In the air-cooled head of a four-stroke generator engine, this part lets out the burnt gas and seals the port between times, opening by 5.5 mm up to 30 times a second. Measured from the wide edge of its seat ring, whose 45-degree cone narrows from 22.5 to 19.5 mm diameter, a guide bored 5.5 mm runs from 19 to 39 mm, a split collet of 4.2 mm bore lies between 50.5 and 55 mm, and a hardened cap that takes the rocker's push rests on the end at 58.5 mm; on the other side the piston comes up to 9 mm. The spring pulls with 78 N shut and 164 N open, firing adds 15 kN × (22.5 / 70)² = 1,550 N on the seat, the exhaust pipe behind reaches 550 °C, and we need 30,000 a year.

Hot exhaust gas decides the material: austenitic stainless steel 310 resists heat and scale. It cannot be quench-hardened, which is acceptable here because a hard cap takes the rocker's push.

The stem is extruded from wire and the head upset, so little of this costly steel becomes chips. The collet groove is then turned, and stem and seat are ground.

- The cone runs at 45 degrees from 22.5 to 18.5 mm, so it covers the whole seat. Firing presses there with 1,550 N / 99 mm² = 16 MPa.
- The rim is 1 mm thick. At full lift 9 − 1 − 5.5 = 2.5 mm remains to the piston, even at top dead centre.
- The stem measures 5.44 mm, which leaves 0.06 mm of play in the guide. A 5 mm radius leads into it from the head.
- The groove is 4.2 mm across and 4.65 mm long, 0.15 mm longer than the collets. With the valve shut, the spring loads this neck with 78 N / 13.9 mm² = 5.6 MPa; with it open, the rocker takes the spring's 164 N above the groove.

CAD program (CadQuery, mm):

```python
"""Exhaust valve."""

import cadquery as cq

LEAD_IN, LEAD_IN_L = 0.3, 0.8  # the taper that starts a close fit
CHAMBER_TOP = 154
HEAD_FLOOR = 186
VALVE_D = 22.5
VALVE_L = 60
STEM_D = 5.5
STEM_NECK = 4.2
COLLET_Z = (-2.5, 2)
COLLET_PLAY = 0.15
ROTATOR_T = 1.5
EXHAUST_VALVE_L = VALVE_L - ROTATOR_T
SPRING_L = 21

STEM_R, STEM_GROOVE = STEM_D / 2 - 0.03, [HEAD_FLOOR + SPRING_L - CHAMBER_TOP + z for z in (COLLET_Z[0] - COLLET_PLAY, COLLET_Z[1])]
VALVE_HEAD = [(0, -1), (VALVE_D / 2, -1), (VALVE_D / 2, 0), (VALVE_D / 2 - 2, 2), (STEM_R, 4.5)]
length = EXHAUST_VALVE_L

low, high = STEM_GROOVE
result = (
    cq.Workplane("XZ")
    .polyline([
        *VALVE_HEAD,
        (STEM_R, low),
        (STEM_NECK / 2, low),
        (STEM_NECK / 2, high),
        (STEM_R, high),
        (STEM_R, length - LEAD_IN_L),
        (STEM_R - LEAD_IN, length),
        (0, length),
    ])
    .close()
    .revolve(360, (0, 0, 0), (0, 1, 0))
    # the head flows into the stem
    .edges(cq.selectors.NearestToPointSelector((0, 0, 4.5)))
    .fillet(5)
)
```
